This pin anchors the closing cylinder of a grapple in its body, 120 a year. Measured from the cylinder's mid-plane, an 88 mm long hardened bush of 80 mm bore sits in the middle and swings a few degrees under 669 kN, while fixed 80 mm bores hold the pin from 51 mm outward on both sides, ending at 268 mm on one and 290 mm on the other. An M16 bolt crosses the longer side 270 mm out and stops the pin from turning; the joint is greased but works in grit, and the pin must come out at a depot.

The middle of this pin is a bearing and the rest a beam in double shear. I turn it from 42CrMo4, bought quenched and tempered, then harden the surface by induction and grind it, as the bush presses on it with 669,000 / (80 × 88) = 95 MPa.

The diameter is 79.85 mm, so it slides through the 80 mm bores with 0.15 mm of play. Shear is 335 kN on 5,008 mm², or 67 MPa. If the first 40 mm of each fixed bore carries the load, bending is 335 kN × 49 mm = 16.4 kN m, or about 330 MPa. This steel yields near 650 MPa at that size.

The length is 268 + 290 + 6 = 564 mm, so 3 mm stand proud at each end for drifting it out. Chamfers of 3 mm lead it through the bores. The cross hole is 17.5 mm, and centre holes serve turning and grinding. These are made with a 4 mm centre drill, at 60° out to an 8 mm mouth and 9 mm deep in all. In a plain 90° cone, a 60° centre would bear only on its point; here it bears on the seat, and the pilot keeps its point free.

CAD program (CadQuery, mm):

```python
"""Body pin, standing on its end at the shorter side; the cylinder's mid-plane is at z = 271, and the longer side lies above it."""

import math
import cadquery as cq

CLEARANCE = {8: 9, 10: 11, 12: 13.5, 16: 17.5, 20: 22}
BORE_D, PIN_PLAY, PIN_CHAMFER, PIN_PROUD = 80, 0.15, 3, 3
CENTRE_D, CENTRE_PILOT_D, CENTRE_DEPTH = 8, 4, 9  # centre holes: mouth, pilot, and depth in all
BOSS_L = 18
COLLAR_L = 40
CROSS_BOLT_D = 16
SIDE_Y = 230
SIDE_T = 20
SIDE_OUT = SIDE_Y + SIDE_T
BODY_PIN_L = 2 * SIDE_OUT + BOSS_L + COLLAR_L + 2 * PIN_PROUD
CROSS_HOLE_IN = PIN_PROUD + COLLAR_L / 2

length = BODY_PIN_L
bore = BORE_D

r, c, p = (bore - PIN_PLAY) / 2, CENTRE_D / 2, CENTRE_PILOT_D / 2
centre = [(0, CENTRE_DEPTH), (p, CENTRE_DEPTH - 0.6 * p), (p, (c - p) / math.tan(math.radians(30))), (c, 0)]  # a pilot under a 60 degree seat

piece = (
    cq.Workplane("XZ")
    .polyline([
        *centre,
        (r - PIN_CHAMFER, 0),
        (r, PIN_CHAMFER),
        (r, length - PIN_CHAMFER),
        (r - PIN_CHAMFER, length),
        *[(x, length - z) for x, z in reversed(centre)],
    ])
    .close()
    .revolve(360, (0, 0), (0, 1))
)

cross_hole = (
    cq.Workplane("YZ", origin=(0, 0, length - CROSS_HOLE_IN))
    .circle(CLEARANCE[CROSS_BOLT_D] / 2)
    .extrude(bore / 2, both=True)
)

result = piece.cut(cross_hole)
```
